A satellite receiver needs open sky above the tail of a quadcopter. Design its stand on the roof plate. Heights are from the plate's top; x sideways and y aft from the aircraft's centre.
- Module: board 37 mm square, centred at (0, 113), 19 g, held by transfer tape. Below it hang a shield, 18 x 16 x 2.5 mm, centred at (0, 116), and a socket, 10 x 5 x 6 mm, at (3, 104). The plug adds 2 mm.
- The cable rises through a slot at (0, 100) and needs about 10 mm to bend.
- M3 screws come up through the plate at (±16.5, 98.5) and (±16.5, 108), 5 mm high.
- Roof screws with 6.9 mm heads at (±23, 117) must be reached from above.
- The module rises 8 mm above its board's underside; stand and module may be 41 mm high.
- Landing at 10 g: 1.8 N. 600 a year.

With so light a load, access decides the shape. Printed nylon suits it: pockets and overhangs cost nothing extra, and it does not shield the antenna.

The board's underside stands 19 mm up. Socket and plug take 8 mm of that, which leaves 11 for the cable's bend. With the module the height is 27 mm, well inside 41.

Two legs stand at the sides, with an arch 25 mm wide and 15 mm high between them for slot and cable. They stop at y = 113, just ahead of the roof screws' heads. Behind that the top overhangs on a sloping underside, only 37 mm wide, so a key reaches the screws.

The top is a frame round a 23 x 27 mm opening, which clears shield and socket and leaves a rim for the tape. Holes 4 mm across and 6 mm deep in the legs take heat-set inserts. Pockets lighten the legs and leave 2.5 mm walls outside and in front, and a 3.2 mm eye takes a cable tie. The common small tie, 2.5 mm wide and 1 mm thick, measures 2.7 mm across its corners, 0.2 mm too much for a 2.5 mm eye.

The model, in build123d:

```python
"""Pedestal. x and y as in the frame, z = 0 on the top plate."""

import math
from build123d import *

DECK_Z = 9
DECK_T = 3
ARM_T = 6
MID_T = 3
TOP_T = 2.5
SHORT_POST = 35
ARM_Z = DECK_Z + DECK_T
MID_Z = ARM_Z + ARM_T
BAY_Z = MID_Z + MID_T
TOP_Z = BAY_Z + SHORT_POST
ROOF_Z = TOP_Z + TOP_T
GPS_Y = 113
GPS_W = 37
GPS_Z = 77.5
PEDESTAL_X = 16.5
PEDESTAL_YS = (98.5, 108)
UP = (Align.CENTER, Align.CENTER, Align.MIN)


def outline(corners):
    """A face from corners (x, y) or (x, y, radius)."""
    points, bends = [Vector(c[0], c[1]) for c in corners], []
    for k, corner in enumerate(corners):
        p, r = points[k], corner[2] if len(corner) > 2 else 0
        a, b = (points[k - 1] - p).normalized(), (points[(k + 1) % len(points)] - p).normalized()
        half = math.radians(a.get_angle(b)) / 2
        bends.append((p + a * (r / math.tan(half)), p + (a + b).normalized() * (r / math.sin(half) - r), p + b * (r / math.tan(half))) if r else (p, None, p))
    edges = []
    for before, (start, middle, end) in zip([bends[-1], *bends], bends):
        edges.append(Edge.make_line(before[2], start))
        if middle:
            edges.append(Edge.make_three_point_arc(start, middle, end))
    face = Face(Wire(edges))
    return face if face.normal_at().Z > 0 else -face


def both_sides(half):
    return [*half, *[(-x, *rest) for x, *rest in reversed(half)]]


def pairs(*points):
    return [(side * x, y) for x, y in points for side in (1, -1)]


PEDESTAL_SCREWS = pairs(*[(PEDESTAL_X, y) for y in PEDESTAL_YS])

high, front, back, half = GPS_Z - ROOF_Z, GPS_Y - GPS_W / 2, GPS_Y + GPS_W / 2, GPS_W / 2
with BuildPart() as pedestal:
    with BuildSketch(Plane.XZ.offset(-front)):
        add(outline(both_sides([(21, 0), (21, 4, 3), (half, 9, 4), (half, high)])))
        add(outline(both_sides([(12.5, 0), (12.5, high - 4, 1.5)])), mode=Mode.SUBTRACT)
    extrude(amount=-GPS_W)
    with BuildSketch(Plane.YZ):
        add(outline([(113, 0), (back, 0), (back, high - 2), (124, high - 2.5), (113, 8, 4)]))
    extrude(amount=25, both=True, mode=Mode.SUBTRACT)
    with Locations((0, GPS_Y, high)):
        Box(23, 27, 9, mode=Mode.SUBTRACT)  # room for the module's shield and socket
    with Locations((0, 104.5, 11)):
        Box(32, 15, 8, mode=Mode.SUBTRACT)  # pockets in the legs
    with Locations(*PEDESTAL_SCREWS):
        Cylinder(2, 6, align=UP, mode=Mode.SUBTRACT)  # heat-set inserts
    with Locations(Plane.YZ.shift_origin((0, 103, 12))):
        Cylinder(1.6, 50, mode=Mode.SUBTRACT)  # eye for a tie, 2.5 x 1

result = pedestal.part
```
